This ring fastens a syrup pump to its jar lid, and staff undo it every night with wet hands. It must turn freely on the pump.

Take the rim of the lid's neck as datum. The neck has a 38-400 thread: 37.4 mm over the crest, 34.8 mm at the root, pitch 4.23 mm, running from 8.7 to 1.9 mm below the rim. The lid's top is 10.5 mm below. The pump's flange, 34.8 mm across and 1.6 mm thick, lies on the rim and is what you clamp. Above it the pump has a 29 mm pilot, then a 29 mm thread that your part has to drop over. A locking nut sits from 4 mm above the rim upwards.

Expect 1.3 N m from a usual hand. Our moulds have no unscrewing cores. Volume is 30,000 a year.

Without an unscrewing core the thread has to be pushed off its core, so I use injection-moulded polypropylene, which stretches and recovers, and a shallow ridge with sloping flanks. The ridge is 36 mm across and runs 1.25 turns. It overlaps the neck's thread by 0.7 mm a side, less than a usual closure. I estimate that it yields from 1.8 N m, a small margin over 1.3, to be tested.

The 29.4 mm hole passes the pump's thread with 0.2 mm a side and centres on the pilot. The roof is 1.6 mm thick, which leaves 0.8 mm under the locking nut, so the cap turns freely. At 12.5 mm high it stops 1.2 mm short of the lid. Sixty fine ribs, 0.5 mm high, give wet fingers a grip; they run along the pull, so they cost no slides. The wall behind them is about 2.5 mm.

The model, in FreeCAD:

```python
"""Cap. Heights run up from its open end, which lies 9.3 mm below the neck's rim when the cap is screwed down."""

import math
import FreeCAD as App
import Part
from FreeCAD import Vector

DRAFT = 1
FLANK = 30  # of the moulded threads
EDGE = 0.6  # radius of small edges and inside corners
WALL = 1.6
NECK_PITCH = 4.23
CAP_D, CAP_H, CAP_EDGE = 43.2, 12.5, 2.5
CAP_RIBS, CAP_RIB_W, CAP_RIB_H, CAP_RIB_FLANK = 60, 1.9, 0.5, 55
CAP_HOLE, CAP_BORE, CAP_THREAD_D, CAP_THREAD_Z, CAP_TURNS = 29.4, 37.7, 36, 2, 1.25  # for the 38-400 neck, with a ridge as deep as will strip off the core

ORIGIN, UP = Vector(0, 0, 0), Vector(0, 0, 1)


def slope(length, angle=DRAFT):
    return length * math.tan(math.radians(angle))


def thread(wall_d, crest_d, pitch, z, turns):
    """A right-hand ridge that starts on +X at height z and runs out into the wall at both ends."""
    sunk = math.copysign(0.2, wall_d - crest_d)
    foot, land = wall_d / 2 + 2 * sunk, pitch / 8
    base = land + slope(abs(crest_d / 2 - foot), FLANK)

    def section(turn, crest):
        corners = [(foot, 0, -base), (crest + sunk / 4, 0, -land), (crest, 0, land), (foot, 0, base)]
        wire = Part.makePolygon([Vector(*p) for p in corners + corners[:1]])
        wire.Placement = App.Placement(Vector(0, 0, z + pitch * turn), App.Rotation(UP, 360 * turn))
        return wire

    helix = Part.makeHelix(pitch, pitch * turns, crest_d / 2)
    helix.translate(Vector(0, 0, z))
    ridge = Part.Wire(helix).makePipeShell([section(0, crest_d / 2)], True, True)
    for end, run_out in ((0, -0.05), (turns, 0.05)):
        tip = Part.makeLoft([section(end, crest_d / 2), section(end + run_out, foot - sunk)], True)
        ridge = ridge.fuse(tip)
    return ridge


def ribbed_body():
    """The solid outside of the cap, drafted on all sides, with round creases that widen upwards beside the ribs."""
    radius, inset = CAP_D / 2, slope(CAP_H)
    flank = math.radians(CAP_RIB_FLANK)
    reach = (radius - 0.1) * math.cos(flank) + CAP_RIB_W / 2 * math.sin(flank)  # from the axis to the flank's plane
    root_angle = flank - math.acos(reach / radius)

    def rib_corner(z, side):
        x = radius + CAP_RIB_H - slope(z)
        y = (reach - slope(z) - x * math.cos(flank)) / math.sin(flank)
        return Vector(x, side * y, z)

    def above_root(angle):
        return root + Vector(-inset * math.cos(angle), -inset * math.sin(angle), CAP_H)

    # one rib on +X and the valley next to it
    root = Vector(radius * math.cos(root_angle), radius * math.sin(root_angle), 0)
    line = Part.makeLine(root, above_root(root_angle))
    valley = line.revolve(ORIGIN, UP, 360 / CAP_RIBS - 2 * math.degrees(root_angle))
    crease = line.revolve(root, UP, math.degrees(flank - root_angle))
    side = Part.Face(Part.makePolygon(
        [root, above_root(flank), rib_corner(CAP_H, 1), rib_corner(0, 1), root]))
    front = Part.Face(Part.makePolygon(
        [rib_corner(0, -1), rib_corner(0, 1), rib_corner(CAP_H, 1), rib_corner(CAP_H, -1), rib_corner(0, -1)]))
    rib = [valley, front, crease, side]
    rib += [face.mirror(ORIGIN, Vector(0, 1, 0)) for face in (crease, side)]

    walls = [face.rotated(ORIGIN, UP, 360 * i / CAP_RIBS) for i in range(CAP_RIBS) for face in rib]

    def end_face(z):
        edges = [
            edge for wall in walls for edge in wall.Edges
            if not edge.Degenerated and all(abs(v.Z - z) < 1e-6 for v in edge.Vertexes)
        ]
        return Part.Face(Part.Wire(Part.sortEdges(edges)[0]))

    return Part.Solid(Part.Shell(walls + [end_face(0), end_face(CAP_H)]))


def fillet_circle(solid, radius, x, z):
    """Round the circular edge that passes through (x, 0, z)."""
    start = Vector(x, 0, z)
    edges = [e for e in solid.Edges if all(v.Point.distanceToPoint(start) < 1e-6 for v in e.Vertexes)]
    return solid.makeFillet(radius, edges)


mouth, outside = CAP_BORE / 2 + slope(CAP_H), CAP_D / 2 + CAP_RIB_H + 0.1

section = [(mouth, 0), (outside, 0), (outside, CAP_H), (CAP_HOLE / 2, CAP_H),
           (CAP_HOLE / 2, CAP_H - WALL), (CAP_BORE / 2, CAP_H - WALL), (mouth, 0)]
shell = Part.Face(Part.makePolygon([Vector(x, 0, z) for x, z in section])).revolve(ORIGIN, UP, 360)
shell = fillet_circle(shell, CAP_EDGE, outside, CAP_H)
shell = fillet_circle(shell, EDGE, CAP_BORE / 2, CAP_H - WALL)

result = (
    ribbed_body()
    .common(shell)
    .fuse(thread(CAP_BORE + slope(CAP_H), CAP_THREAD_D, NECK_PITCH, CAP_THREAD_Z, CAP_TURNS))
    .removeSplitter()
)
Part.show(result)
```
